A spray nozzle hangs below each of four drone motors on an upright tube, 16 mm outside. Your part fixes the tube's upper end to the flat underside of the motor housing, which is the datum.

Two M3 threads in the housing lie 27 mm apart, on either side of the tube's axis. Square to their line, the housing ends 15 mm from that axis on one side. Their screws come from below, with heads 5.7 mm across. The nozzle's hose enters the tube through its side, 48 mm below the datum, and needs the tube bare from 40 mm down. The nozzle's tip is 228 mm down. Allow for a knock of 20 N sideways there. Spray and vibration are constant. 400 are needed per year.

The knock makes 20 N x 228 mm = 4.6 N m at the housing, so the tube wants a deep seat and a wide foot. The seat is 30 mm deep and 16.1 mm wide, which leaves a film for adhesive, and a 0.4 mm chamfer leads the tube in. The socket ends 38 mm down, clear of the hose.

The foot is 34 mm across and 3 mm thick. Tipped over the housing's edge, 15 mm from the screws, it pulls them with about 300 N together, little for two M3. The socket is 21 mm outside, so the screw heads just pass beside it and the wall is still 2.4 mm.

Apart from two 3.4 mm holes the shape is round. I turn it from 6061 bar, drill the holes in a jig and anodise it.

CAD program (CadQuery, mm):

```python
"""Drop flange. The housing's underside lies on z = 0, and z points down."""

import cadquery as cq

CLEAR = {3: 3.4, 4: 4.5, 5: 5.5}
SEAT = 0.1  # a tube's seat over the tube
LEAD_IN = 0.4
DROP_SCREWS = 27
DROP_FLANGE, DROP_FLANGE_T, DROP_SOCKET, DROP_SOCKET_L, DROP_SEAT = 34, 3, 21, 38, 30
SMALL_D = 16


def turned(points):
    """A solid of revolution from (radius, z) points."""
    return cq.Workplane("XZ").polyline(points).close().revolve(360, (0, 0, 0), (0, 1, 0))


DROP_FROM = DROP_SOCKET_L - DROP_SEAT


def drop_flange_profile():
    seat, way = (SMALL_D + SEAT) / 2, SMALL_D / 2 - 2
    return [(way, 0), (DROP_FLANGE / 2, 0), (DROP_FLANGE / 2, DROP_FLANGE_T), (DROP_SOCKET / 2, DROP_FLANGE_T), (DROP_SOCKET / 2, DROP_SOCKET_L - 0.8), (DROP_SOCKET / 2 - 0.8, DROP_SOCKET_L),
            (seat + LEAD_IN, DROP_SOCKET_L), (seat, DROP_SOCKET_L - LEAD_IN), (seat, DROP_FROM), (way, DROP_FROM)]


screw_holes = (
    cq.Workplane("XY")
    .rarray(1, DROP_SCREWS, 1, 2)
    .circle(CLEAR[3] / 2)
    .extrude(DROP_FLANGE_T)
)
flange = turned(drop_flange_profile()).cut(screw_holes)

result = flange
```
